Beside a locked cabinet door runs an upright seam, 7.4 mm wide, between the fixed jamb and the door's folded edge. It should look filled, and a door that is slammed or knocked should meet something soft.
- The jamb's flat face is 344 mm high and 17 mm deep. A steel return closes the seam behind it.
- The door's edge reaches 12 mm into the seam from the front.
- The bend at the jamb's front takes up the first 2.7 mm of depth.
- Steel flanges on the cabinet's floor and roof stop the door's swing at the shut position.
- The lock's 7 N plunger pushes the shut door outward against the bolt. The bolt must carry no more than that, so nothing else may press on the door then.
- No sealing is needed. Indoors, 150 a year.

The seam needs filling but not sealing, so a foam strip narrower than the gap is right. At 9 mm thick, it leaves 0.4 mm to the shut door, which the lock holds 2 mm out from the steel flanges, so it adds no load to the bolt.

A 6 mm strip would fill the 7.4 mm seam, but a slammed or knocked door would not meet something soft: the steel flanges would stop it 1.4 mm short of the foam. So the strip is thicker than that seam, and the lock's designer is asked to have the lock set to hold the shut door 2 mm further out at the seam. That is 1.7 mm at the lock, and the slots for its screws allow 2 mm. Without this setting, the strip would press on the shut door and load the bolt.

The shut seam is then 9.4 mm wide, and a slammed door squeezes the foam by 1.6 mm before it reaches steel. Foam this thick can vary by more than 0.4 mm, so the lock must be set with the strip in place, until the shut door just clears it. The door's front corner then stands about 2 mm proud of the cabinet's side above and below it. The strip above the shelf, in the same seam, needs the same 9 mm.

The strip is 10 mm deep. It starts behind the jamb's bend, where the face is flat enough for adhesive, and ends at 12.7 mm, just past the door's edge. So the edge meets foam over nearly its whole depth.

It runs the full 344 mm of the jamb. Plain self-adhesive foam strip of this section only has to be cut to length, with no tool and no separate glue. Black foam makes the seam read as one dark line.

CAD program (CadQuery, mm):

```python
"""Door cushion. x runs across the seam and y into its depth, both from the strip's middle; z is the height above the ground, from 296 to 640."""

import cadquery as cq

BOTTOM_Z = 33
BOTTOM_T = 3
POST_L = 152
SPACER_L = 62
CLOSING_T = 6
DECK_T = 4
BED = BOTTOM_Z + BOTTOM_T
CLOSING_Z = BED + POST_L
CLOSING_TOP = CLOSING_Z + CLOSING_T
DECK_Z = CLOSING_TOP + SPACER_L
DECK_TOP = DECK_Z + DECK_T
SLEEVE_L = 32
CUSHION = (9, 10)  # the lock holds the shut door 2 out from its steel stops, so the seam is 9.4 wide
SHELF_T = 3
SHELF_LIP = 28
FLOOR_Z, SHELF_Z = DECK_TOP + SLEEVE_L, 666

span = (FLOOR_Z + 4, SHELF_Z + SHELF_T - SHELF_LIP - 1)

foam = cq.Workplane("XY", origin=(0, 0, span[0])).rect(*CUSHION).extrude(span[1] - span[0])

result = foam
```
